In a servo motor's stator, each slot holds the sides of two coils of different phases, with up to 460 V between them, and opens to the rotor through a mouth 2.4 mm wide. Pushed in lengthwise after winding, this part must close the mouth and keep the two coils apart; measured from the shaft axis along the slot's middle, the paper-lined tooth tips flare from 2.5 mm apart at radius 19.84 to 5 mm at 20.47, the coils begin at about 21.3 with a lane of 2.4 mm between them, and the lined slot bottom lies at 35.7. The stack is 50.8 mm long, resin is poured in afterwards, the winding runs at about 120 °C, and 144,000 parts are needed a year.

Two jobs in one slot lead to a T section: a head across the mouth and a blade between the phases. PPS-GF40 stands 120 °C and insulates, and injection moulding gives the section in one shot.

The head is 4.2 mm wide and 1.15 mm thick, and lies between radius 19.95 and 21.1, under the coils. Its nose slants like the tooth tips and is still 2.6 mm wide at its end, so it cannot fall through the 2.4 mm mouth. The blade is 1.2 mm thick at the head and tapers by 0.6° a side, which also releases it from the mould. In the 2.4 mm lane it leaves at least 0.6 mm on each side for resin. It reaches 14.3 mm up to radius 35.4, close to the slot's bottom, so inside the stack no straight path between the phases stays open.

The length is 60.8 mm, 5 mm beyond the stack at each end, where the coils turn and still lie side by side.

The model, in CadQuery:

```python
"""Slot wedge. Its head closes the slot on the liner's lips, and its blade, which points along z, parts the two phases.

z = 0 is the blade's foot, 21.1 from the shaft axis, and z points away from the shaft; y runs along the slot, from the middle of the stack.
"""

import math
import cadquery as cq

STACK_L = 50.8
WEDGE_W = 4.2
WEDGE_NOSE_W = 2.6
WEDGE_T = 1.15
WEDGE_RIM = 0.7
WEDGE_OUT = 5
BLADE_T = 1.2
BLADE_H = 14.3


def tan(degrees):
    return math.tan(math.radians(degrees))


def both_sides(half):
    """The right half of an outline, completed about the y axis."""
    return half + [(-x, y) for x, y in half[::-1]]


WEDGE_L = STACK_L + 2 * WEDGE_OUT

head = both_sides([(WEDGE_W / 2, 0), (WEDGE_W / 2 - 0.02, -WEDGE_RIM), (WEDGE_NOSE_W / 2, -WEDGE_T)])
wedge = cq.Workplane("XZ").polyline(head).close().extrude(WEDGE_L / 2, both=True)

draft = BLADE_H * tan(0.6)
blade = (
    cq.Workplane("XY")
    .rect(BLADE_T, WEDGE_L - 1)
    .workplane(offset=BLADE_H)
    .rect(BLADE_T - 2 * draft, WEDGE_L - 1 - 2 * draft)
    .loft(ruled=True)
)

result = (
    wedge.union(blade)
    .edges(cq.selectors.BoxSelector((-BLADE_T, -1, -0.01), (BLADE_T, 1, 0.01)))
    .fillet(0.3)
)
```
